- Guides, keys and latches an SFF-8087 cable plug in front of its receptacle on a circuit board.
- Datum: board face, port centreline, and y = 0 at 0.7 in front of the receptacle. The plug enters from y = 9.8.
- Plug: needs a passage 17.5 wide under a ceiling 8.1 high. Its two teeth catch in openings 2 × 1 at x = ±2.7, y = 8.3. Its keys need stops 3.2 wide at x = ±6.2, reaching down to 6.4 at the mouth.
- Receptacle: 17.4 wide, 5.6 high, 9 long; to be embraced at its sides.
- Board: 1.57 thick, plated holes of 1.0 at x = ±8.9, y = 3.7 and 7.1, with solder pads outside the walls.
- A second port sits 21.9 to one side.
- Cable tug: 25 N.
- Indoor air at 55 °C; reflow soldered.
- 100,000 a year.

A thin, solderable, springy wall suits this port: C260 brass, 0.3 mm, from a progressive die. It is nickelled, with tin on the feet and legs. Everything folds from the roof, so one strip makes it.

The walls are 17.5 mm apart inside and run back as two arms beside the receptacle, with 0.05 mm of clearance a side. A tongue 9.8 mm wide steps down over the receptacle's top. Two tabs fold down in notches at the mouth as keys, 0.2 mm proud of it.

Four legs pass through the board and six feet solder to its face, so the tug doesn't peel surface joints alone. Over the feet the shell is 20.5 mm wide, which leaves 1.4 mm to the next port.

Each wall has a window with a leaf, and a slit that runs to the mouth. This leaves a 3.4 mm neck to carry the pull: 12.5 × 5.55 / (0.3 × 3.4² / 6) = 120 MPa, less than half the yield of half-hard brass. A low rib, 7 mm long, stiffens the middle of the roof.

The model, in CadQuery:

```python
"""SAS shell."""

from math import cos, radians, tan
import cadquery as cq

SHELL_W = 18.1
SHELL_L = 9.8
SHELL_H = 8.4
SHELL_T = 0.3
SHELL_R, TAB_R = 0.4, 0.3  # inside the walls' bends; inside those of the key tabs and feet
GUIDE_W, GUIDE_FLAT, GUIDE_RUN, GUIDE_ANGLE, GUIDE_LIP = 9.8, 0.4, 2.6, 30, 1.6
GUIDE_RELIEF_W, GUIDE_RELIEF_L = 0.6, 1.2
KEY_TAB_X, KEY_TAB_W, KEY_TAB_H, KEY_TAB_OUT = 6.2, 3.2, 2, 0.2
KEY_RELIEF_W, KEY_RELIEF_L = 0.3, 0.7
LATCH_X, LATCH_Y, LATCH_W, LATCH_L = 2.7, 8.3, 2, 1
RIB_L, RIB_W, RIB_H, RIB_Y = 7, 0.6, 0.2, 6.5
SIDE_WINDOW_Y, SIDE_WINDOW_Z, SIDE_LEAF_Y, SIDE_SLIT = (6, 8.3), (2.7, 5.2), 3.4, 0.5
ARM_L, ARM_Z = 7.5, (3, 5.2)
FOOT_Y, FOOT_PITCH, FOOT_W, FOOT_OUT, FOOT_RISE = 5.4, 3.4, 1.4, 1.2, 0.7
LEG_W = 0.7
LEG_L = 2.2
FEET = [FOOT_Y + k * FOOT_PITCH for k in (-1, 0, 1)]
LEGS = [FOOT_Y + k * FOOT_PITCH for k in (-0.5, 0.5)]


def bent_strip(workplane, corners, thickness, radius):
    """The section of a strip that is bent at the corners of its middle line."""
    points = [cq.Vector(*corner) for corner in corners]
    up = cq.Vector(0, 0, 1)
    middle = radius + thickness / 2
    start = points[0] + up.cross((points[1] - points[0]).normalized()) * (thickness / 2)
    section = workplane.moveTo(start.x, start.y)
    # Along the left side of the middle line, across its end, and back along the other side
    for path in (points, points[::-1]):
        for before, corner, after in zip(path, path[1:], path[2:]):
            u, v = (corner - before).normalized(), (after - corner).normalized()
            turn = 1 if u.cross(v).z > 0 else -1
            inward = (v - u).normalized()
            centre = corner + inward * (middle / cos(u.getAngle(v) / 2))
            bend = middle - turn * thickness / 2
            first = centre - up.cross(u) * (turn * bend)
            last = centre - up.cross(v) * (turn * bend)
            section = section.lineTo(first.x, first.y).threePointArc(centre - inward * bend, last)
        across = up.cross((path[-1] - path[-2]).normalized()) * (thickness / 2)
        for end in (path[-1] + across, path[-1] - across):
            section = section.lineTo(end.x, end.y)
    return section.close()


def side_window(end):
    """The opening in a shell's wall, as (y, z): it runs round a leaf, and its lower slit runs forward to the end."""
    (y0, y1), (z0, z1) = SIDE_WINDOW_Y, SIDE_WINDOW_Z
    low, high = z0 + SIDE_SLIT, z1 - SIDE_SLIT
    return [(end, z0), (end, low), (y1, low), (y1, z1), (SIDE_LEAF_Y, z1), (SIDE_LEAF_Y, high), (y0, high), (y0, low),
            (SIDE_LEAF_Y, low), (SIDE_LEAF_Y, z0)]


t, r = SHELL_T, SHELL_R
roof, side = SHELL_H - t / 2, (SHELL_W - t) / 2
walls = [(-side, FOOT_RISE), (-side, roof), (side, roof), (side, FOOT_RISE)]
shell = bent_strip(cq.Workplane("XZ"), walls, t, r).extrude(-SHELL_L)

# Three solder feet and two legs on each side
for way in (-1, 1):
    for y in FEET:
        foot = [(way * side, FOOT_RISE), (way * side, t / 2), (way * (SHELL_W / 2 + FOOT_OUT), t / 2)]
        shell = shell.union(
            bent_strip(cq.Workplane("XZ", origin=(0, y, 0)), foot, t, TAB_R).extrude(FOOT_W / 2, both=True)
        )
shell = shell.union(
    cq.Workplane("XY", origin=(0, 0, -LEG_L))
    .pushPoints([(x, y) for x in (-side, side) for y in LEGS])
    .box(t, LEG_W, LEG_L + FOOT_RISE, centered=(True, True, False))
)

# Each wall has a window, and an arm that reaches back along the receptacle
shell = shell.cut(cq.Workplane("YZ").polyline(side_window(SHELL_L)).close().extrude(SHELL_W / 2, both=True))
shell = shell.union(
    cq.Workplane("XY", origin=(0, 0, ARM_Z[0]))
    .pushPoints([(-side, -ARM_L / 2), (side, -ARM_L / 2)])
    .box(t, ARM_L, ARM_Z[1] - ARM_Z[0], centered=(True, True, False))
)

# Latch windows, reliefs beside the guide tongue, and notches in which the key tabs fold
top = cq.Workplane("XY", origin=(0, 0, SHELL_H))
shell = (
    shell
    .cut(top.pushPoints([(-LATCH_X, LATCH_Y), (LATCH_X, LATCH_Y)]).rect(LATCH_W, LATCH_L).extrude(-t))
    .cut(
        top.pushPoints([(-(GUIDE_W + GUIDE_RELIEF_W) / 2, 0), ((GUIDE_W + GUIDE_RELIEF_W) / 2, 0)])
        .slot2D(2 * GUIDE_RELIEF_L, GUIDE_RELIEF_W, 90)
        .extrude(-t)
    )
    .cut(
        top.pushPoints([(-KEY_TAB_X, SHELL_L), (KEY_TAB_X, SHELL_L)])
        .rect(KEY_TAB_W + 2 * KEY_RELIEF_W, 2 * KEY_RELIEF_L)
        .extrude(-t)
    )
)
rib = (
    cq.Workplane("XY", origin=(0, RIB_Y, SHELL_H))
    .rect(RIB_L + 2 * RIB_H, RIB_W + 2 * RIB_H)
    .extrude(RIB_H, taper=45)
)
shell = shell.union(rib).cut(rib.translate((0, 0, -t)))

# The guide tongue steps down over the receptacle; two tabs at the mouth key the plug
knee, low = -GUIDE_FLAT - GUIDE_RUN, roof - GUIDE_RUN * tan(radians(GUIDE_ANGLE))
guide = [(0, roof), (-GUIDE_FLAT, roof), (knee, low), (knee - GUIDE_LIP, low)]
shell = shell.union(bent_strip(cq.Workplane("YZ"), guide, t, r).extrude(GUIDE_W / 2, both=True))
brow = SHELL_L + KEY_TAB_OUT - t / 2
tab = [(SHELL_L - KEY_RELIEF_L, roof), (brow, roof), (brow, SHELL_H - KEY_TAB_H)]
for x in (-KEY_TAB_X, KEY_TAB_X):
    shell = shell.union(
        bent_strip(cq.Workplane("YZ", origin=(x, 0, 0)), tab, t, TAB_R)
        .extrude(KEY_TAB_W / 2, both=True)
        .edges("|Y").edges("<Z").fillet(TAB_R)
    )

result = shell
```
